- Frame of a two-jaw air gripper. Datum: cylinder axis and top face; Y is the jaws' travel.
- On top: cylinder with four M4 bolts on a 38.1 mm square; 3 mm dowels at (15.3, -5.8) and (-15.3, 5.8); another, 2.5 mm proud, at (4, 24.3).
- Down the axis: a 12.7 mm rod; its cross pin reaches 7.9 mm along X.
- Two cranks, 9.7 mm wide, on 4.76 × 19 mm pins along X at y = ±11.1, 5.8 down. The cranks enter from below, 4 mm further out than they run.
- Below: guide blocks 45.8 × 24 mm, their tops 12.3 down, outer faces 82.5 apart. Each has M5 screws at x = ±5.7, 9.5 from its outer face, and a 4 mm dowel 13 from it. Jaw lugs, 45 wide, run between.
- Sides, 5.8 down: M6 at y = ±11.1 on both; host dowels, 4 mm, at y = ±31.75 on -X.
- Loads: 1180 N per crank pin; 17 N m twist per block.
- 600 a year.

The body ties a cylinder, two cranks and two guide blocks together, so the relative positions of its holes matter most. I mill it from 6061-T6 bar and anodise it; at 600 a year a casting tool wouldn't pay, and every seat would still need cutting.

A 46 mm channel, 24.2 mm deep, takes blocks and lugs. It leaves 2.4 mm side walls and a 12.3 mm ceiling, which carries the bolts and the crank pins. A cross-shaped window pierces the ceiling: 10 × 44 mm for the cranks, long enough to slide them in from further out, and 18 × 13.4 mm for the rod and its pin.

The crank pins lie on the same axes as the M6 side threads. A 4.76 mm pin passes the thread's 5 mm core, so one line of holes does both jobs. Each pin goes in from +X to a shoulder, and a 3 mm hole behind it lets it be driven out. It sits 4.5 mm deep in each side of the slot.

The part in CadQuery (millimetres):

```python
"""Body. Origin: on the cylinder's axis, in the underside; the brief's top face is at z = BODY_H.

The brief's cranks are called levers here, and its guide blocks end blocks."""

import cadquery as cq

EDGE = 0.3  # broken edges and lead-ins
PIN_PRESS = 0.02  # interference of dowels in reamed holes
PITCH = {4: 0.7, 5: 0.8, 6: 1.0}  # metric coarse threads
TAP_RUN_OUT, REAM_RUN_OUT = 3, 0.5  # drilled depth beyond a blind thread, and beyond a pin's seat
BODY_W, BODY_L, BODY_H = 50.8, 82.5, 36.5
CHANNEL_W, CHANNEL_H = 46, 24.2
PIVOT_Y, PIVOT_DROP = 11.1, 5.8  # side holes, from the middle and below the top
MOUNT_M, MOUNT_DEPTH = 6, 10  # ISO metric M6 in both sides
PIVOT_D, PIVOT_PIN_L = 4.76, 19  # 3/16 x 3/4 inch dowels, which pass clear through the 5 mm core of the M6 threads
KNOCK_OUT_D = 3  # through the shoulder behind a pivot pin
LEVER_SLOT_W, LEVER_SLOT_L = 10, 44  # long enough for a lever to enter 4 mm further out than it runs
ROD_WINDOW_W, ROD_WINDOW_L, POCKET_R = 18, 13.4, 3.5
HOST_DOWEL_D, HOST_DOWEL_DEPTH = 4, 6  # for ISO 2338 pins in the host face, which is the -X side
HEAD_DOWEL_D = 3
HEAD_DOWEL_SEAT = 3.5
HEAD_DOWELS = [(15.3, -5.8), (-15.3, 5.8)]
BLOCK_SCREW_X, BLOCK_SCREW_INSET = 5.7, 9.5  # from the middle, and from the body's end
M5_CLEAR_D, M5_SINK_D, M5_SINK_DEPTH = 5.5, 9, 5.4  # for ISO 4762 heads
BLOCK_DOWEL_D = 4
BLOCK_DOWEL_SEAT = 4.5
BLOCK_DOWEL_INSET = 13  # from the body's end
BLOCK_SCREW_Y = BODY_L / 2 - BLOCK_SCREW_INSET
LOBE_PITCH = 38.1
TIE_M = 4
BARREL_DOWEL, BARREL_SOCKET_D = (4, 24.3), 3.3  # a third 3 mm dowel, fixed in the cylinder's barrel, lets it seat one way only
HEAD_SOCKET_DEPTH = 3.5
SIDES = (1, -1)
LOBES = [(a * LOBE_PITCH / 2, b * LOBE_PITCH / 2) for a in SIDES for b in SIDES]
BLOCK_SCREWS = [(a * BLOCK_SCREW_X, b * BLOCK_SCREW_Y) for b in SIDES for a in SIDES]
BLOCK_DOWELS = [(0, b * (BODY_L / 2 - BLOCK_DOWEL_INSET)) for b in SIDES]

pivot_z = BODY_H - PIVOT_DROP


def tap_drill(m):
    return m - PITCH[m]


def side_face(a):
    """The +X or -X side, with local x along the body's length and the origin level with the pivots."""
    return cq.Workplane(cq.Plane(origin=(a * BODY_W / 2, 0, pivot_z), xDir=(0, 1, 0), normal=(a, 0, 0)))


def pocket(width, length):
    """A pocket with rounded corners, from the channel's ceiling to the top."""
    return (
        cq.Workplane("XY", origin=(0, 0, CHANNEL_H))
        .rect(width, length)
        .extrude(BODY_H - CHANNEL_H)
        .edges("|Z")
        .fillet(POCKET_R)
    )


body = (
    cq.Workplane("XY")
    .box(BODY_W, BODY_L, BODY_H, centered=(True, True, False))
    .edges("|Z")
    .chamfer(EDGE)
    .faces("|Z")
    .edges()
    .chamfer(EDGE)
)

# Channel for end blocks and jaw lugs
body = body.cut(cq.Workplane("XY").box(CHANNEL_W, BODY_L, CHANNEL_H, centered=(True, True, False)))
body = (
    body.edges("|Y")
    .edges("<Z")
    .filter(lambda e: abs(e.Center().x) < CHANNEL_W / 2 + EDGE)
    .chamfer(EDGE)
)

# Window for the levers and the rod: a cross of the levers' slot, and room for the rod's fork with its pin
window = pocket(LEVER_SLOT_W, LEVER_SLOT_L).union(pocket(ROD_WINDOW_W, ROD_WINDOW_L))
body = body.cut(window)
body = body.edges(
    cq.selectors.BoxSelector(
        (-ROD_WINDOW_W / 2 - EDGE, -LEVER_SLOT_L / 2 - EDGE, CHANNEL_H - EDGE),
        (ROD_WINDOW_W / 2 + EDGE, LEVER_SLOT_L / 2 + EDGE, CHANNEL_H + EDGE),
    )
).chamfer(EDGE)

# Screws of the end blocks
top = cq.Workplane("XY", origin=(0, 0, BODY_H))
body = (
    body.copyWorkplane(top)
    .pushPoints(BLOCK_SCREWS)
    .cboreHole(M5_CLEAR_D, M5_SINK_D, M5_SINK_DEPTH, BODY_H)
)

# Dowels of the end blocks
ceiling = cq.Workplane(cq.Plane(origin=(0, 0, CHANNEL_H), xDir=(1, 0, 0), normal=(0, 0, -1)))
body = (
    body.copyWorkplane(ceiling)
    .pushPoints(BLOCK_DOWELS)
    .cskHole(BLOCK_DOWEL_D - PIN_PRESS, BLOCK_DOWEL_D + 2 * EDGE, 90, BLOCK_DOWEL_SEAT + REAM_RUN_OUT)
)

# Threads of the tie bolts and dowels of the head
body = (
    body.copyWorkplane(top)
    .pushPoints(LOBES)
    .cskHole(TIE_M, TIE_M + 2 * EDGE, 90, BODY_H - CHANNEL_H)
    .pushPoints(HEAD_DOWELS)
    .cskHole(HEAD_DOWEL_D - PIN_PRESS, HEAD_DOWEL_D + 2 * EDGE, 90, HEAD_DOWEL_SEAT + REAM_RUN_OUT)
)

# Socket for the barrel's dowel
body = (
    body.copyWorkplane(top)
    .pushPoints([BARREL_DOWEL])
    .cskHole(BARREL_SOCKET_D, BARREL_SOCKET_D + 2 * EDGE, 90, HEAD_SOCKET_DEPTH)
)

# Mounting threads in both sides
pivots = [(b * PIVOT_Y, 0) for b in SIDES]
for a in SIDES:
    body = (
        body.copyWorkplane(side_face(a))
        .pushPoints(pivots)
        .cskHole(MOUNT_M, MOUNT_M + 2 * EDGE, 90, MOUNT_DEPTH)
        .pushPoints(pivots)
        .hole(tap_drill(MOUNT_M), MOUNT_DEPTH + TAP_RUN_OUT)
    )

# The pivot pins are pressed in from +X, up to a shoulder, and are driven out from -X
body = (
    body.copyWorkplane(side_face(1))
    .pushPoints(pivots)
    .cboreHole(KNOCK_OUT_D, PIVOT_D - PIN_PRESS, (BODY_W + PIVOT_PIN_L) / 2, BODY_W)
)

# Dowel holes of the host face
body = (
    body.copyWorkplane(side_face(-1))
    .pushPoints([(b * BLOCK_SCREW_Y, 0) for b in SIDES])
    .cskHole(HOST_DOWEL_D, HOST_DOWEL_D + 2 * EDGE, 90, HOST_DOWEL_DEPTH)
)

result = body
```
